This base keeps hook, feed and arm of a pattern sewing machine true to its needle; count from the needle hole in the table top, x right, y to the rear, z up. It stands on four pads at x ±55, y 150 and 778, z −90, and carries the table and needle plate (124 x 70 mm) at z −3, the arm at z −3 with bolts at x ±65, y 679 and 744, an 8 mm dowel at x −65 and a diamond pin with a 6 mm shank at x 65, both at y 761, two 340 mm size 15 rails at x ±110, z −13 about y 460, hook bearing blocks at z −72 about y 38, 408 and 734, a trimmer at x 34, y 8, z −72, and a 60 mm servo flange at x 94, y 710, z −48, whose belt idler at y 310 must adjust. A sensor's lead and two air hoses come up through the floor at x 25, y 185. The belt pulls up to 1,350 N, the bobbin is changed from the front, lint and oil fall in, and 300 are needed a year.

So many seats at different levels, with a shaft between them, suit one casting. Grey iron damps the needle's shaking, and sand casting pays at 300 a year.

The shape is a trough, open at the top for assembly and at the front for the bobbin. Its walls are about 11 mm and its floor 8 mm. Flanges 12 mm thick stiffen the rim, and 14 mm ledges carry the rails.

It is cast upside down over a core, with draft on its walls and 3 mm of stock on rim, feet and pads. The top, feet and motor side are then milled, so each seat's height comes from the mill and not from the sand. The heavy places want risers or chills.

The servo seats on the right wall with a 50 mm pilot bore. A slot in the same wall lets the idler move 10 mm to tension the belt. Pads on the floor lift the bearing blocks clear of the rough surface.

The part in CadQuery (millimetres):

```python
"""Bed."""

import math
import cadquery as cq

SIDES = (-1, 1)
DOWEL_FIT = 0.02
CABLE_WAY = (25, 185)
TABLE_T = 3
BED_Y, BED_TOP, BED_FLOOR, BED_FLOOR_T, BED_FEET = (-60, 812), -TABLE_T, -78, 8, -90
BED_W, NOSE_W, FLANGE_W, BED_WALL, FLANGE_T, STOCK, DRAFT = 90, 62, 118, 11, 12, 3, 1.5
BED_FOOT_POINTS = [(s * 55, y) for s in SIDES for y in (150, 778)]
PAD_TOP = -72
HOOK_BEARINGS = [(30, 1), (400, 1), (742, -1)]  # where the open face of each block lies, and which way the block runs
TRIMMER_AT = (34, 8)
PILLAR_W = 55
ARM_FOOT_W = 74
ARM_DOWEL_D = 8
DIAMOND_SHANK_D = 6
Y_RAIL_X = 110
Y_RAIL_MID = 460
Y_RAIL_Z = -13
RAIL_PITCH = 60
LEDGE_X, LEDGE_Y, LEDGE_T, BOLT_X = (92, 130), (262, 658), 14, 100
Y_BELT_Z = -48
Y_IDLER_Y = 310
Y_MOTOR_Y = 710
Y_MOTOR_X = 94
IDLER_SEATS = (80, 88)  # milled faces of the bed's wall


def grid(xs, ys):
    return [(x, y) for x in xs for y in ys]


def both(offset, middle=0):
    return [middle - offset, middle + offset]


def row(count, pitch, middle=0):
    return [middle + (k - (count - 1) / 2) * pitch for k in range(count)]


TABLE_SCREWS = grid(both(NOSE_W - 6), [55])
PANEL_SCREWS = grid(both(BOLT_X), [222])
NEEDLE_PLATE_SCREWS = grid(both(NOSE_W - 6), both(26))
BLOCK_SCREWS = [(x, y + way * 8) for y, way in HOOK_BEARINGS for x in both(27)]
TRIMMER_SCREWS = grid([TRIMMER_AT[0] + 6], (TRIMMER_AT[1] - 41, TRIMMER_AT[1] + 16))
BED_COVER_SCREWS = grid(both(BED_W - 5), (270, 650))
Y_RAIL_SCREWS = grid(both(Y_RAIL_X), row(6, RAIL_PITCH, Y_RAIL_MID))
Y_STOP_SCREWS = grid(both(Y_RAIL_X + 12), both(181, Y_RAIL_MID))
ARM_BOLTS = grid(both(ARM_FOOT_W - 9), (679, 744))
ARM_DOWELS, ARM_LUGS = [(x, 761) for x in both(ARM_FOOT_W - 9)], [(666, 690), (733, 770)]


def rectangle(xs, ys, radius):
    """A sketch of a rectangle with rounded corners."""
    points = [(xs[0], ys[0]), (xs[1], ys[0]), (xs[1], ys[1]), (xs[0], ys[1]), (xs[0], ys[0])]
    return cq.Sketch().polygon(points).vertices().fillet(radius).reset()


def bed_plan(inset, front, rear, radius):
    half = [
        (NOSE_W - inset, front),
        (NOSE_W - inset, 75 + inset / 2),
        (BED_W - inset, 120 + inset / 2),
        (BED_W - inset, rear),
    ]
    points = half + [(-x, y) for x, y in reversed(half)]
    return (
        cq.Sketch()
        .polygon(points + points[:1])
        .vertices("not(<Y or >Y)")
        .fillet(20)
        .reset()
        .vertices("<Y or >Y")
        .fillet(radius)
        .reset()
    )


def drafted(bottom, sketch, draft=DRAFT, edge=0):
    """Runs a sketch down from the parting with draft, and rounds its far edge."""
    depth = BED_TOP + STOCK - bottom
    rim = sketch.wires().val()
    far = rim.offset2D(-depth * math.tan(math.radians(draft)), "intersection")[0]
    lump = cq.Workplane(obj=cq.Solid.makeLoft([rim, far.translate(cq.Vector(0, 0, -depth))]))
    return lump.faces("<Z").edges().fillet(edge) if edge else lump


def raised(xs, ys, radius):
    """A pad as cast on the floor of the bed."""
    return (
        cq.Workplane("XY", origin=(0, 0, BED_FLOOR - 1))
        .placeSketch(rectangle(xs, ys, radius))
        .extrude(PAD_TOP + STOCK - BED_FLOOR + 1, taper=3)
    )


def block(xs, ys, zs, radius=0, edges="|Z"):
    box = cq.Workplane("XY", origin=(xs[0], ys[0], zs[0])).box(
        xs[1] - xs[0], ys[1] - ys[0], zs[1] - zs[0], centered=False
    )
    return box.edges(edges).fillet(radius) if radius else box


def holes(points, level, d, depth):
    """Round holes down from a level."""
    return cq.Workplane("XY", origin=(0, 0, level)).pushPoints(points).circle(d / 2).extrude(-depth)


def tapped(depth, d=4, pitch=0.7, core=1.65):
    """A blind tapped hole: the thread, and the tap drill beyond it."""
    floor = depth + 2 * pitch
    return (
        cq.Workplane("XZ")
        .polyline([(0, 0), (d / 2, 0), (d / 2, -depth), (core, -depth), (core, -floor), (0, -floor - core * 0.6)])
        .close()
        .revolve(360, (0, 0, 0), (0, 1, 0))
    )


def bed_outside():
    """The outside of the bed as cast, parted at its top, with stock on rim and feet."""
    bed = drafted(BED_FLOOR - BED_FLOOR_T, bed_plan(0, BED_Y[0], BED_Y[1] - 10, 12), 1, edge=6)
    bed = bed.union(drafted(BED_TOP - FLANGE_T, rectangle(both(FLANGE_W), (135, BED_Y[1]), 12), 2, edge=3))
    # carries the Y rails
    ledge = rectangle(both(LEDGE_X[1] + 1), (LEDGE_Y[0] - 10, LEDGE_Y[1] + 8), 8)
    bed = bed.union(drafted(Y_RAIL_Z - LEDGE_T, ledge, 2, edge=3))
    # seat of the Y motor
    bed = bed.union(drafted(BED_FLOOR - 7, rectangle((BED_W - 8, Y_MOTOR_X + 4), both(38, Y_MOTOR_Y), 3), 1))
    for x, y in BED_FOOT_POINTS:
        foot = cq.Solid.makeCone(14, 15, BED_FLOOR - 4 - BED_FEET + STOCK, cq.Vector(x, y, BED_FEET - STOCK))
        bed = bed.union(cq.Workplane(obj=foot))
    return bed


def bed_core():
    """The trough of the bed, open at top and front, less the pads and bosses on its floor."""
    core = drafted(BED_FLOOR, bed_plan(BED_WALL, BED_Y[0] - 30, BED_Y[1] - 10 - BED_WALL, 10), edge=4)
    # ramp for the magnet of the hook cover
    core = core.union(
        cq.Workplane("YZ", origin=(-20, 0, 0))
        .polyline([(BED_Y[0] - 3, BED_FLOOR), (BED_Y[0] - 3, BED_FLOOR - 3), (BED_Y[0] + 9, BED_FLOOR)])
        .close()
        .extrude(40)
    )
    for y, way in HOOK_BEARINGS:
        core = core.cut(raised(both(38), both(12, y + way * 8), 5))
    core = core.cut(raised((TRIMMER_AT[0] - 14, NOSE_W), (-42, 34), 5))
    for x, y in BED_FOOT_POINTS:
        xs = sorted((x - math.copysign(14, x), math.copysign(BED_W, x)))
        core = core.cut(raised(xs, (y - 14, y + 22), 8))
    for side in SIDES:
        for lug in ARM_LUGS:  # the arm stands on them
            xs = sorted((side * (PILLAR_W + 1), side * BED_W))
            core = core.cut(block(xs, lug, (BED_TOP - FLANGE_T, BED_TOP + STOCK), 6))
    return core


def make_bed():
    bed = bed_outside().cut(bed_core())
    for zs in ((BED_TOP, 10), (BED_FEET - 10, BED_FEET)):
        bed = bed.cut(block(both(2 * FLANGE_W), (BED_Y[0] - 10, BED_Y[1] + 10), zs))

    for y, way in HOOK_BEARINGS:
        bed = bed.cut(block(both(42), both(16, y + way * 8), (PAD_TOP, 0), 8))
    bed = bed.cut(block((TRIMMER_AT[0] - 19, TRIMMER_AT[0] + 14), (-52, 42), (PAD_TOP, 0), 8))
    for side in SIDES:
        xs = sorted((side * LEDGE_X[0], side * (LEDGE_X[1] + 14)))
        bed = bed.cut(block(xs, LEDGE_Y, (Y_RAIL_Z, 0), 8))

    bed = bed.cut(
        block(
            (Y_MOTOR_X, Y_MOTOR_X + 20),
            (Y_MOTOR_Y - 43, Y_MOTOR_Y + 50),
            (BED_FEET - 20, Y_BELT_Z + 31),
            8,
            "|X",
        )
    )
    motor = cq.Workplane("YZ", origin=(Y_MOTOR_X, Y_MOTOR_Y, Y_BELT_Z))
    bed = bed.cut(motor.circle(25).extrude(-18))  # pilot of a 60 mm servo flange

    bed = bed.cut(block((IDLER_SEATS[0] - 24, IDLER_SEATS[0]), both(24, Y_IDLER_Y), (Y_BELT_Z - 20, 0), 8))
    for width, radius, floor in ((24, 10, IDLER_SEATS[1]), (8.5, 4, BED_W - 15)):  # they tension the belt
        ys, zs = both(width / 2 + 5, Y_IDLER_Y), both(width / 2, Y_BELT_Z)
        bed = bed.cut(block((floor, BED_W + 5), ys, zs, radius, "|X"))

    bed = bed.cut(holes([CABLE_WAY], BED_FLOOR, 16, 10))  # cable way
    for point, d in zip(ARM_DOWELS, (ARM_DOWEL_D - DOWEL_FIT, DIAMOND_SHANK_D)):
        bed = bed.cut(holes([point], BED_TOP, d, FLANGE_T + 1))

    # threads that go through
    for points, level, d, depth in (
        (Y_RAIL_SCREWS, Y_RAIL_Z, 4, LEDGE_T + 1),
        (Y_STOP_SCREWS, Y_RAIL_Z, 5, LEDGE_T + 1),
        (ARM_BOLTS, BED_TOP, 8, LEDGE_T + 1),
        (PANEL_SCREWS, BED_TOP, 4, LEDGE_T + 1),
        (BLOCK_SCREWS, PAD_TOP, 5, 18),
        (TRIMMER_SCREWS, PAD_TOP, 4, 18),
        (BED_FOOT_POINTS, BED_FEET + 24, 8, 24),
    ):
        bed = bed.cut(holes(points, level, d, depth))
    motor = cq.Workplane("YZ", origin=(Y_MOTOR_X, Y_MOTOR_Y, Y_BELT_Z))
    bed = bed.cut(motor.rarray(49.5, 49.5, 2, 2).circle(2.5).extrude(-18))

    # blind M4 threads
    for points, depth in ((BED_COVER_SCREWS, 9), (NEEDLE_PLATE_SCREWS, 9), (TABLE_SCREWS, 11)):
        thread = tapped(depth)
        for x, y in points:
            bed = bed.cut(thread.translate((x, y, BED_TOP)))
    return bed


result = make_bed()
```
